- Marks the end of a pipette's measured stroke, then gives way by 5 mm under a harder push and returns.
- Datum: the end face of a fixed cylinder, 16 mm in bore, against which the part rests from below.
- The plunger's steel washer, 13 mm across, lands on it 2.5 mm above the datum.
- A spring, 16 mm outside with 1 mm wire, pushes it up with 10 to 14 N.
- The handle's bore is 18.9 mm and steps to 17 mm at 7 mm below the datum; that step ends the travel.
- It carries a magnet holder with an M9 × 0.75 thread and a 10.4 mm head. The holder is turned to set its height and braked by a rubber ring, 11 mm outside.
- Thumb push: 30 N. Runs dry.
- Yearly need: 30,000.

This part slides dry in two plastic bores and is struck at every stroke, so it is acetal, injection moulded.

A flange, 18.6 mm across and 2 mm thick, does three jobs: its top rests on the cylinder, its underside takes the spring, and its rim meets the handle's step. Seven millimetres to the step less 2 mm of flange gives the 5 mm of travel.

Above the flange a 15.7 mm collar enters the cylinder with 0.13 mm of play a side, and its top face is the zero stop. The washer covers about 34 mm² of it, so 30 N gives 0.9 MPa. Below the flange a skirt, 13 to 13.6 mm across, centres the spring's 14 mm bore.

The lower 3.9 mm is threaded for the holder. Above, a 10.6 mm bore clears the holder's head and squeezes the rubber ring by 0.2 mm a side, which keeps the setting. A slot across the bottom holds the stop while the holder is turned. The thread's core unscrews.

The model, in OpenSCAD:

```openscad
// Bottom stop. z = 0 is its lower end; the datum, at the flange's top, is z = 6.5.

$fn = 96;

GATE_FLAT = 0.4;  // keeps a gate's stub inside a flange's circle
STOP_POCKET = 18.9;
CYLINDER_BORE = 16;
STOP_FLANGE = 2;
STOP_DROP = 4.5;
STOP_H = 9;
STOP_BORE = 10.6;
STOP_FLOOR = 3.9;
HOLDER_D = 9;
SLOT_W = 1.2;
SLOT_H = 0.8;
eps = 0.01;

r = CYLINDER_BORE / 2 - 0.13;
flange = STOP_POCKET / 2 - 0.15;
seat = STOP_DROP + STOP_FLANGE;

module stop() {
    difference() {
        rotate_extrude()
            polygon([
                [HOLDER_D / 2, 0],
                [6.5, 0],
                [6.8, STOP_DROP],
                [flange, STOP_DROP],
                [flange, seat],
                [r, seat],
                [r - 0.03, STOP_H - 0.5],
                [r - 0.5, STOP_H],
                [STOP_BORE / 2 + 0.3, STOP_H],
                [STOP_BORE / 2 + 0.02, STOP_H - 0.8],
                [STOP_BORE / 2 - 0.02, STOP_FLOOR],
                [HOLDER_D / 2, STOP_FLOOR]
            ]);

        // holds it while the holder is turned
        translate([-SLOT_W / 2, -CYLINDER_BORE / 2, -eps])
            cube([SLOT_W, CYLINDER_BORE, SLOT_H + eps]);

        // flat for the gate
        translate([flange - GATE_FLAT, -flange, -eps])
            cube([GATE_FLAT + 1, 2 * flange, STOP_H + 2 * eps]);
    }
}

stop();
```
